Three separate corner plates of a machine base have to be held at exactly 120° to each other by one piece lying on top of them; 60 a year. From the machine's middle, each corner offers 8 mm dowels at (±95, −315) and M10 threads at (±28, −355), (±169, −288) and (±114, −383), the other two corners being turned by 120° and 240°. Upright bars over the outer four threads take the tilting, which leaves up to 6 kN of sideways force here. The piece also carries a small circuit board and its hood (M4, three each on radii 34 and 63, at 0°, 120° and 240° from +x), a cable clip per corner (M5 at (−11.5, −318)), an earth lug (M6 at (−178, 330)) and two cable supports screwed from below with M6 at (±83, 325) and (±83, 90).

The force lies in the plane of the piece, so a flat plate does the work: 8 mm S235, laser cut. The dowels end flush with its top and taper over their last 1.6 mm, so 6.4 mm of each bear. Even if one dowel took all 6 kN, it would press on the hole with 6000 / (8 × 6.4) = 117 MPa, half the steel's yield strength of 235 MPa.

Angle matters more than strength. The dowel holes are reamed to 8.1 mm and stand 190 mm apart at each corner, so the 0.1 mm of play turns a corner by only about 0.03°. The M10 holes are 11 mm and leave location to the dowels.

The outline is a six-sided plate with its short edges over the corners. Six trapezoid windows lighten it and leave ribs toward the corners' fixings and a solid middle for the board. The M4 and M5 holes and the earth lug's M6 are tapped straight into the 8 mm; the cable supports' screws pass through 6.6 mm holes. Powder coat covers the rest, while the dowel holes, the threads and the faces on the corner plates, under the bars and at the earth lug stay bare: a coat in the dowel holes would use up their 0.1 mm of play.

The part in build123d (millimetres):

```python
"""Tie plate."""

import math
from build123d import *

TURNS = (0, 120, 240)  # corners and sides repeat at these angles
HANDS = (1, -1)  # right and left
CLEAR = {4: 4.5, 5: 5.5, 6: 6.6, 8: 9, 10: 11, 12: 13.5, 24: 26}  # clearance holes
TIE_T = 8
DOWEL_HOLE = 8.1
TIE_CORNER = (175, -402)
TIE_SCREW, TIE_DOWEL = (28, -355), (95, -315)  # the dowels set each corner at its 120 degrees
TIE_BAR_R = 290
TIE_BAR_BOLTS = (165, 275)
TIE_WINDOWS = (((110, -290, 15), (60, -130, 15)), ((120, 265, 15), (45, 125, 15)))  # toward a corner and toward a side
BOND_AT = (-178, 330)
COMB_YS = (325, 90)
COMB_SCREW_X = 83
BOARD_SCREW_R = 34
HOOD_SCREW_R = 63
CLIP_AT = (0, -318)
CLIP_REACH = 11.5


def sin(degrees):
    return math.sin(math.radians(degrees))


def cos(degrees):
    return math.cos(math.radians(degrees))


def turned(point, degrees):
    x, y = point
    return (x * cos(degrees) - y * sin(degrees), x * sin(degrees) + y * cos(degrees))


def both(points):
    """Each point and its mirror image."""
    return [(m * x, y) for x, y in points for m in HANDS]


def on_side(along, out):
    """A point of the near corner that lies so far along and out on the side next to it."""
    return turned((along, out), -120)


CORNER_DOWELS = both([TIE_DOWEL])
TIE_DOWELS = [turned(p, a) for a in TURNS for p in CORNER_DOWELS]
TIE_FIXINGS = both([TIE_SCREW, *(on_side(s, TIE_BAR_R) for s in TIE_BAR_BOLTS)])
TIE_HOLES = [turned(p, a) for a in TURNS for p in TIE_FIXINGS]
BOARD_HOLES, HOOD_HOLES = ([turned((r, 0), a) for a in TURNS] for r in (BOARD_SCREW_R, HOOD_SCREW_R))
CLIP_HOLES = [turned((CLIP_AT[0] - CLIP_REACH, CLIP_AT[1]), a) for a in TURNS]
COMB_HOLES = both((COMB_SCREW_X, y) for y in COMB_YS)
TIE_TAPS = {4: BOARD_HOLES + HOOD_HOLES, 5: CLIP_HOLES, 6: [BOND_AT]}


def outline(corners):
    """A face through corners (x, y) or (x, y, radius)."""
    with BuildSketch(mode=Mode.PRIVATE) as shape:
        Polygon(*[c[:2] for c in corners], align=None)
        for c in corners:
            if len(c) > 2:
                fillet(shape.vertices().sort_by_distance((c[0], c[1], 0))[0], c[2])
    face = shape.sketch.face()
    return face if face.normal_at().Z > 0 else -face


def symmetric(half):
    """The face whose right half runs through these corners."""
    return outline([*half, *((-c[0], *c[1:]) for c in reversed(half) if c[0])])


def holes(points, d):
    """Round holes in the sketch that is open."""
    with Locations(*points):
        Circle(d / 2, mode=Mode.SUBTRACT)


with BuildPart() as plate:
    with BuildSketch():
        add(outline([(*turned((m * TIE_CORNER[0], TIE_CORNER[1]), a), 20) for a in TURNS for m in (-1, 1)]))
        for a in TURNS:
            for window in TIE_WINDOWS:
                add(symmetric(window), rotation=a, mode=Mode.SUBTRACT)
        holes(TIE_HOLES, CLEAR[10])
        holes(TIE_DOWELS, DOWEL_HOLE)
        holes(COMB_HOLES, CLEAR[6])
        for d, points in TIE_TAPS.items():
            holes(points, d)
    extrude(amount=TIE_T)

result = plate.part
```
